This part is the hand of a desktop robot arm: it hangs on the wrist pin, is kept level by a rod and holds the tool. From the pin's axis and the arm's middle, the 6 mm pin has a collar ending 8 mm to the right, and a bearing's inner ring faces the part 9 mm to the left; the forearm's plates are 20 mm apart. The levelling rod's riveted pin, with a 6 mm shank made for 3 mm of material, sits 28 mm away at 50° above level forward and points left from a face 5 mm right of the middle. The rod's eye is 17 mm across. Two M3 posts 31 and 68 mm forward carry an upper plate, whose 22 × 8 mm slot lies midway between them. Stems of 5 to 7 mm must be held at the slot's front end, where a blocked tool can press with up to 135 N up or down. We make 400 a year.

Pivot, ear and jaw lie in one profile, so I mill them from one block of 6061, 16 mm wide. That fills the space from the pin's collar to 8 mm left of the middle. A pad 8 mm across and 0.9 mm high goes on to the left bearing's inner ring, with 0.1 mm of play.

Above 11 mm the ear is thinned to 3 mm at its right side, which gives the rivet its thickness and the rod its room.

The jaw is 5 mm thick, with its top 10 mm below the pin. Its weakest place is the rear post's hole, 25.5 mm behind the tool: 135 N bends it there with 3.4 N m, about 65 MPa. The slot repeats the upper plate's. An M3 set screw enters from the left through 4 mm of wall and presses the stem against the other side, so any size from 5 to 7 mm holds. Tightened with 0.3 N m, the screw presses with about 500 N (0.3 N m / (0.2 × 3 mm)); at a friction of 0.15 the two sides of a dry stem then hold 150 N, against the 135 N.

The part in build123d (millimetres):

```python
"""Wrist. The pin's axis is x = y = 0, with x forward and y up. z points to the right from the part's left face, 8 mm left of the arm's middle."""

import math
from build123d import *

def polar(length, angle, origin=(0, 0)):
    return origin[0] + length * math.cos(math.radians(angle)), origin[1] + length * math.sin(math.radians(angle))


FRONT_ARM, FRONT_ANGLE = 28, 50  # the levelling rod's pin, from the wrist pin
PLATE = 3  # thickness of the ear and of the forearm's plates
EDGE = 0.3  # edge break and lead-in
M3 = 3
M3_CLOSE = 3.2
F626 = (6, 19, 6, 22, 1.5)
F686 = (6, 13, 5, 15, 1)
FORE_GAP = 20
RIVET_D, RIVET_HEAD = 6, 7.6  # the shank is riveted over into a countersink, flush with the back of its plate
PIN_D = 6
PIN_BODY = 8
PIN_FLOAT = 0.1
BUSH_LENGTH = 3.5
BUSH_END = FORE_GAP / 2 + PLATE - BUSH_LENGTH
LINK_FACE = F626[4] + PLATE - BUSH_END  # the ear's left face, from the arm's middle, left being positive: the rod goes on from the left
WRIST_WIDTH, WRIST_BOSS = 2 * (PLATE - LINK_FACE), 8
WRIST_PAD = FORE_GAP / 2 - F686[4] - WRIST_WIDTH / 2 - PIN_FLOAT  # meets the left bearing's inner ring, as the pin's collar does the right
WRIST_FACE, WRIST_HEEL, WRIST_FILLET = 25, 11.5, 2.5
EAR_FROM = 11  # the ear is thinned above this height for the rod
JAW_TOP, JAW_T, JAW_TIP = -10, 5, 73
CLAMP_POSTS = (31, 68)
SLOT_AT, TOOL_SLOT = sum(CLAMP_POSTS) / 2, (22, 8)
TOOL_AT = SLOT_AT + (TOOL_SLOT[0] - TOOL_SLOT[1]) / 2
DOWN = (Align.CENTER, Align.CENTER, Align.MAX)


def tangent(a, b):
    """Ends of the line that touches circles a and b, each (x, y, radius), on the right of the way from a to b."""
    way = math.degrees(math.atan2(b[1] - a[1], b[0] - a[0]) - math.acos((a[2] - b[2]) / math.dist(a[:2], b[:2])))
    return polar(a[2], way, a), polar(b[2], way, b)


def corners(sketch, *places):
    """The sketch's corner nearest to each place."""
    return [sketch.vertices().sort_by_distance((*place, 0))[0] for place in places]


def underside(z=0):
    """Turns a hole over, so that it enters toward +z, from the part's left."""
    return Location((0, 0, z), (180, 0, 0))


EAR = polar(FRONT_ARM, FRONT_ANGLE)
EAR_FACE = WRIST_WIDTH - PLATE
TOOL_SCREW_AT = (TOOL_AT, JAW_TOP - JAW_T / 2)


def wrist_outline():
    ear = (*EAR, WRIST_FACE - EAR[0])
    leave, land = tangent(ear, (0, 0, WRIST_BOSS))
    sole = JAW_TOP - JAW_T
    with BuildSketch(mode=Mode.PRIVATE) as outline:
        with BuildLine():
            Polyline((0, -WRIST_BOSS), (WRIST_HEEL, -WRIST_BOSS), (WRIST_HEEL, sole), (JAW_TIP, sole), (JAW_TIP, JAW_TOP), (WRIST_FACE, JAW_TOP), (WRIST_FACE, EAR[1]))
            TangentArc((WRIST_FACE, EAR[1]), leave, tangent=(0, 1))
            back = Line(leave, land)
            TangentArc(land, (0, -WRIST_BOSS), tangent=back % 1)
        make_face()
        fillet(corners(outline, (WRIST_HEEL, -WRIST_BOSS), (WRIST_FACE, JAW_TOP)), WRIST_FILLET)
    return outline.sketch


outline = wrist_outline()
with BuildPart() as wrist:
    extrude(outline, amount=WRIST_WIDTH)
    Cylinder(PIN_BODY / 2, WRIST_PAD, align=DOWN)
    with Locations((0, EAR_FROM)):
        Box(2 * WRIST_FACE, FRONT_ARM, EAR_FACE, align=(Align.CENTER, Align.MIN, Align.MIN), mode=Mode.SUBTRACT)
    with Locations((0, 0, WRIST_WIDTH)):
        CounterSinkHole(PIN_D / 2, PIN_D / 2 + EDGE, counter_sink_angle=90)
    with Locations((*EAR, WRIST_WIDTH)):
        CounterSinkHole(RIVET_D / 2, RIVET_HEAD / 2, counter_sink_angle=90)
    with Locations(Pos(*EAR) * underside(EAR_FACE)):
        CounterSinkHole(RIVET_D / 2, RIVET_D / 2 + EDGE, counter_sink_angle=90)
    with BuildSketch(Plane.XZ.offset(-JAW_TOP)):
        with Locations((SLOT_AT, WRIST_WIDTH / 2)):
            SlotOverall(*TOOL_SLOT)
        with Locations(*[(x, WRIST_WIDTH / 2) for x in CLAMP_POSTS]):
            Circle(M3_CLOSE / 2)
    extrude(amount=JAW_T, mode=Mode.SUBTRACT)
    with Locations(Pos(*TOOL_SCREW_AT) * underside()):
        Hole(M3 / 2, WRIST_WIDTH / 2)

result = wrist.part
```
